A pool robot's top cover is held high above its frame by two of these posts, so we need 400 a year. Each stands on a flat seat, square to its axis, with an M6 thread 12 mm deep. The cover's underside is 176 mm above that seat and its wall is 5.2 mm thick. On top come a 1.6 mm washer and a domed M6 nut whose thread is 7.2 mm deep. Below the cover there must be room for another washer and an M6 lock nut, 7 mm high, which sets the cover's height.

At 121 mm the post passes through a 10 mm hole in a plate. The water jet in the filter bag pulls the cover up with about 30 N per post. Chlorinated water gets everywhere.

It's a plain post, so I turn it from 8 mm bright bar in 316. That passes the 10 mm hole with 1 mm all round and is stiffer than a length of M6 rod. It also leaves a shoulder at each end.

The body is 166 mm long. Below it are 10 mm of M6, less than the 12 mm of thread in the seat, so the shoulder lands before the thread bottoms. A relief 2 mm wide and 0.8 mm deep lets it land flat. There the core is 4.4 mm across, 15 mm², and 30 N is only 2 MPa.

Above the upper shoulder are 23 mm of M6. The lock nut and its washer fit under the cover with 1.4 mm to spare. The thread ends 6.2 mm inside the domed nut, so the nut clamps the cover with 1 mm of its thread left. That 1 mm is also the most that the cover may be set lower: beyond it the domed nut lands on the post's end and the cover stays loose.

CAD program (build123d, mm):

```python
"""Long stud."""

import math
from build123d import *

X = Vector(1, 0, 0)
Z = Vector(0, 0, 1)
RING_DEPTH = 2
RING_W = 3


def on(at, up, x=None):
    """A place whose z points along up."""
    return Plane(at, x_dir=x, z_dir=up).location


def drill(holes):
    """Cuts holes into the part that is being built."""
    cuts = [(h, h.d - h.pitch, h.depth) for h in holes if h.thread < h.depth] + [(h, h.d, h.thread) for h in holes if h.thread]
    add([Solid.make_cylinder(d / 2, depth, Plane(h.at, z_dir=h.along)) for h, d, depth in cuts], mode=Mode.SUBTRACT)


def outline(corners, plane=Plane.XY):
    """A face on that plane from a profile, with its corners rounded or chamfered."""
    spans = []
    for before, (u, v, *size), after in zip(corners[-1:] + corners, corners, corners[1:] + corners[:1]):
        here, size = Vector(u, v), size[0] if size else 0
        back, ahead = ((Vector(*p[:2]) - here).normalized() for p in (before, after))
        half = math.radians(back.get_angle(ahead)) / 2
        leg = size / math.tan(half) if size > 0 else -size
        middle = here + (back + ahead).normalized() * (size / math.sin(half) - size) if size > 0 else None
        spans.append((here + back * leg, middle, here + ahead * leg))
    edges = []
    for (start, middle, end), (onward, _, _) in zip(spans, spans[1:] + spans[:1]):
        if (end - start).length > 1e-6:
            edges.append(Edge.make_line(start, end) if middle is None else Edge.make_three_point_arc(start, middle, end))
        if (onward - end).length > 1e-6:
            edges.append(Edge.make_line(end, onward))
    face = Face(Wire(edges))
    return plane * (face if face.normal_at().Z > 0 else -face)


def section(profile):
    """The half section (radius, z) of a round piece."""
    return outline(profile, Plane.XZ)


def ring_groove(radius, z, depth=RING_DEPTH, width=RING_W):
    """Corners of a groove round the piece, toward rising z; here it is the relief at the lower thread."""
    return [(radius, z - width / 2), (radius - depth, z - width / 2), (radius - depth, z + width / 2), (radius, z + width / 2)]


def key_floor(key):
    return key.shaft_d / 2 - (key.size + 1) / 2


def key_seat(key):
    return on((key_floor(key), 0, key.z), X, Z)


def cut_keyway(key):
    with BuildSketch(Plane(key_seat(key))) as slot:
        SlotOverall(key.length, key.size)
    extrude(slot.sketch, key.size, mode=Mode.SUBTRACT)


def stud_profile(length, d, foot, top):
    """A stud with M6 of length top above its upper shoulder (z = 0), and of length foot below its body."""
    low = [(0, -length - foot), (3, -length - foot, -0.7), *ring_groove(3, -length - RELIEF_W / 2, RELIEF, RELIEF_W)[:3]]
    return low + [(d / 2, -length, -0.3), (d / 2, 0, -0.3), (3, 0), (3, top, -0.7), (0, top)]


LONG_STUD_L = 166
STUD_FOOT_L = 10
LONG_STUD_TOP = 23
RELIEF = 0.8
RELIEF_W = 2
LONG_STUD = stud_profile(LONG_STUD_L, 8, STUD_FOOT_L, LONG_STUD_TOP)
profile = LONG_STUD
holes = ()
keys = ()

with BuildPart() as piece:
    revolve(section(profile), Axis.Z)
    if holes:
        drill(holes)
    for key in keys:
        cut_keyway(key)

result = piece.part
```
